- 2,000 a year, ten in each crop-spraying drone, all alike.
- Joins two landing-gear tubes at right angles, axes crossing. One tube runs through; the other ends 14 mm from the first one's axis.
- Both tubes are aluminium, 14 mm outside with a 1.5 mm wall.
- Some tubes are located by 3 × 10 mm spring pins. A through tube then has its hole on the side away from the branch. A branch has its hole 8 mm from its end, on the side square to both tubes.
- Tubes without pins must be free to slide and turn until everything is lined up, and then be gripped.
- In a 3 g landing a leg that stands on a skid pushes 146 N into its branch, and a pinned branch higher up is pulled outward with up to 215 N.
- Mud, spray residue, vibration.

The tee must slide during assembly and then hold two tubes, so I make it a split clamp with a single screw. It is milled from 6061. A weld would soften the tubes and fix them before they are lined up.

Both bores are 14.1 mm. A 1.5 mm slit runs from the through bore out to the end of the branch. The M3 screw crosses it 10.5 mm from the through tube's axis, in the solid between the two bores. It has clearance above the slit and a thread below, so it draws both bores shut together.

The through barrel is 19 mm in diameter and 20 mm long. The branch socket is 18.5 mm in diameter and 16 mm deep. That leaves walls of about 2.4 and 2.2 mm, thin enough to close.

The branch tube stands on the floor of its socket, so a leg's 146 N goes into solid metal and not through the clamp's friction. Two 3 mm holes take the pins where a tube has one. The 215 N pull presses a pin on the tube's 1.5 mm wall with 48 MPa.

CAD program (OpenSCAD, mm):

```openscad
// Tube tee. One screw across the slit grips both the run, along y, and the branch, along x; each has a hole for a spring pin.

$fn = 96;

CLEAR_3 = 3.4;  // clearance hole
LEAD_IN = 0.4;  // chamfer at the bores' mouths
SLIT = 1.5;  // width of the clamp's slit
CLAMP_PLAY = 0.1;  // of a tube in its clamp before the screw is drawn up; it covers the tube's tolerance
GEAR_D = 14;
TEE_D = 19;
TEE_BRANCH_D = 18.5;
TEE_RUN = 20;
TEE_FLOOR = 14;
TEE_END = 30;
TEE_SCREW_X = 10.5;
GEAR_PIN_D = 3;
GEAR_PIN_IN = 8;
eps = 0.01;

// A round hole, down from the origin.
module bore(d, depth) {
    translate([0, 0, -depth])
        cylinder(h = depth + eps, d = d);
}

// The lead-in chamfer of a bore.
module mouth(d) {
    translate([0, 0, -LEAD_IN - eps])
        cylinder(h = LEAD_IN + 2 * eps, r1 = d / 2 - eps, r2 = d / 2 + LEAD_IN + eps);
}

module body() {
    rotate([90, 0, 0])
        linear_extrude(TEE_RUN, center = true) {
            circle(d = TEE_D);
            translate([0, -TEE_D / 2])
                square([TEE_FLOOR, TEE_D]);
        }
    translate([TEE_FLOOR - 1, 0, 0])
        rotate([0, 90, 0])
            cylinder(h = TEE_END - TEE_FLOOR + 1, d = TEE_BRANCH_D);
}

difference() {
    body();

    // branch
    translate([TEE_END, 0, 0])
        rotate([0, 90, 0]) {
            bore(GEAR_D + CLAMP_PLAY, TEE_END - TEE_FLOOR);
            mouth(GEAR_D + CLAMP_PLAY);
        }

    // run
    translate([0, TEE_RUN / 2, 0])
        rotate([-90, 0, 0])
            bore(GEAR_D + CLAMP_PLAY, TEE_RUN + eps);
    for (s = [1, -1])
        translate([0, s * TEE_RUN / 2, 0])
            rotate([-s * 90, 0, 0])
                mouth(GEAR_D + CLAMP_PLAY);

    // slit
    translate([0, -TEE_RUN / 2 - eps, -SLIT / 2])
        cube([TEE_END + eps, TEE_RUN + 2 * eps, SLIT]);

    // screw
    translate([TEE_SCREW_X, 0, TEE_D / 2]) {
        bore(CLEAR_3, TEE_D / 2);
        bore(3, TEE_D + eps);
    }

    // spring pins
    translate([-TEE_D / 2, 0, 0])
        rotate([0, -90, 0])
            cylinder(h = TEE_D / 2, d = GEAR_PIN_D, center = true);
    translate([TEE_FLOOR + GEAR_PIN_IN, 0, TEE_BRANCH_D / 2])
        cylinder(h = TEE_D / 2, d = GEAR_PIN_D, center = true);
}
```
